A roller conveyor's side plate ends in a bare steel edge at hand height. We want a rail along it that stands higher than this edge and takes knocks from leaning cartons and from hands.

The plate is 740 mm long and 3 mm thick. The rail lies against its outer face. Measured from the plate's top edge, three countersunk holes for M4 x 12 screws lie 20 mm down, at the middle and 290 mm to either side. The screws come from the cartons' side and reach 9.1 mm beyond the plate. Two sensors on the same face have their tops 55 mm down, and the rail must stay above them.

Reckon with 100 N sideways at its top. Dry, dusty hall; 120 a year, with no money for a special tool.

Phenolic laminate is hard-wearing, needs no paint and is kinder to hands and cardboard than a steel edge. It comes as strip, so the rail is just sawn to 740 x 70 x 10 mm. The saw, though, leaves its edges sharp and apt to splinter, just where hands meet them. All outer edges therefore have a 1 mm chamfer; a file or sandpaper does it.

The height follows from the plate. The bottom edge stays 2 mm above the sensors, and 70 mm from there brings the top 17 mm above the steel.

The 10 mm thickness takes the screws' 9.1 mm and still hides their tips by 0.9. Three M4 threads are cut right through the laminate, so the outside needs no nuts. They lie 2 mm below the rail's middle line, where the plate has its holes.

A 100 N push at the top acts 37 mm above the screws. Even if only 100 mm of length resists, the stress is 3700 / 1667 = 2.2 MPa.

The part in FreeCAD (millimetres):

```python
"""Side guide. The origin is the rail's middle, 18 mm below the plate's top edge; x runs along the rail, y up, z away from the plate.

GUIDE_Z (the rail's bottom edge) and GUIDE_SCREWS[1] are heights above the floor, where the plate's top edge lies at 645.
"""

import FreeCAD as App
import Part
from FreeCAD import Vector

CONVEYOR_LENGTH = 740
GUIDE = (70, 10)
GUIDE_Z = 592
GUIDE_SCREWS = (290, 625)
GUIDE_EDGE = 1  # chamfer on all outer edges, which the saw leaves sharp
DOWN = Vector(0, 0, -1)


def grid_of(xs, ys, z=0.0):
    return [Vector(x, y, z) for x in xs for y in ys]


def drill(shape, places, diameter, depth):
    return shape.cut([Part.makeCylinder(diameter / 2, depth, place, DOWN) for place in places])


GUIDE_BORES = grid_of([k * GUIDE_SCREWS[0] for k in (-1, 0, 1)], (GUIDE_SCREWS[1] - GUIDE_Z - GUIDE[0] / 2,), GUIDE[1] / 2)

guide = Part.makeBox(CONVEYOR_LENGTH, *GUIDE, Vector(-CONVEYOR_LENGTH / 2, -GUIDE[0] / 2, -GUIDE[1] / 2))
guide = guide.makeChamfer(GUIDE_EDGE, guide.Edges)
guide = drill(guide, GUIDE_BORES, 4, GUIDE[1])

result = guide
Part.show(result)
```
